- Spreads one gas evenly along a radius of a turning table, down onto 300 mm wafers that pass at 180 to 480 mm from the table's axis.
- Nozzle axis: level and radial, 14 mm above the table.
- Chamber wall: a 12.2 mm hole from radius 540 to 632 mm. At 632 mm it opens into a seat 18.2 mm wide and 4 mm deep, with a flat 8.6 mm above the axis.
- Gas port: screws in from outside, and its nose stops at radius 640 mm. It feeds gas along the axis.
- Room inside: a groove 22 mm wide, from radius 145 mm outward, its roof 10 mm above the axis.
- The nozzle must draw outward through the wall with the chamber closed.
- Flow: up to 20 standard l/min at 4 to 10 mbar.
- Aminosilane, ozone, oxygen plasma, nitrogen; table at up to 600 °C.
- Make 250 a year.

Heat and plasma call for quartz glass. The nozzle is a 12 mm tube with a 2 mm wall, worked on a glass lathe and annealed. It is closed at the inner end and has an 18 mm collar at the outer one. Nothing inside the wall is wider than the tube, so it draws straight out.

Thirty-two jets of 0.5 mm, 10 mm apart, run from radius 175 to 485 mm, 5 mm past the wafer on each side. Together they have 6.3 mm² against the bore's 50 mm², so most of the pressure drop lies in the jets and the flow is shared evenly.

The collar is 7.8 ± 0.1 mm long and lies in the 8 mm between seat and port. A flat on it, 8.5 mm above the axis, meets the seat's flat and keeps the jets looking down. Its play is 0.1 to 0.3 mm. A collar of the full 8 mm has none: if it comes out 0.1 mm too long, the port screws down onto the glass instead of the wall, and can crack it.

The tube stands free for 390 mm. Its weight of 1.36 N/m gives 1.36 × 0.39² / 2 = 0.10 N m, or 0.8 MPa, and the tip sags less than 0.1 mm. The play in the wall's hole can tilt it down by about 1 mm more, with 8 mm to the table.

CAD program (OpenSCAD, mm):

```openscad
// Gas nozzle. z runs outward along its axis and y is up; z = 0 is the seat's floor,
// at radius 632 mm from the table's axis and 24 mm inside the wall's outer face.

$fn = 96;
eps = 0.01;

NOZZLE_D = 12;
NOZZLE_TIP_R = 150;
NOZZLE_FACE_R = 656;
NOZZLE_SEAT = 24;
NOZZLE_COLLAR = [18, 7.8];  // diameter, height; the port's nose stops at 8, clear of the glass
COLLAR_FLAT = 8.5;
NOZZLE_TIP_Z = NOZZLE_TIP_R - NOZZLE_FACE_R + NOZZLE_SEAT;
JET_D = 0.5;
JETS = 32;
JET_PITCH = 10;
JET_ZS = [for (k = [0 : JETS - 1]) NOZZLE_TIP_Z + 25 + k * JET_PITCH];

module disc(d, z0, z1) {
    translate([0, 0, z0])
        cylinder(d = d, h = z1 - z0);
}

// Closed tube with a collar, and a row of jets underneath
difference() {
    union() {
        disc(NOZZLE_D, NOZZLE_TIP_Z, NOZZLE_COLLAR[1]);
        disc(NOZZLE_COLLAR[0], 0, NOZZLE_COLLAR[1]);
    }
    disc(NOZZLE_D - 4, NOZZLE_TIP_Z + 3, NOZZLE_COLLAR[1] + eps);
    translate([-NOZZLE_D, COLLAR_FLAT, -eps])
        cube([2 * NOZZLE_D, NOZZLE_D - COLLAR_FLAT, NOZZLE_COLLAR[1] + 2 * eps]);
    for (z = JET_ZS)
        translate([0, -5, z])
            rotate([90, 0, 0])
                cylinder(d = JET_D, h = 4, center = true);
}
```
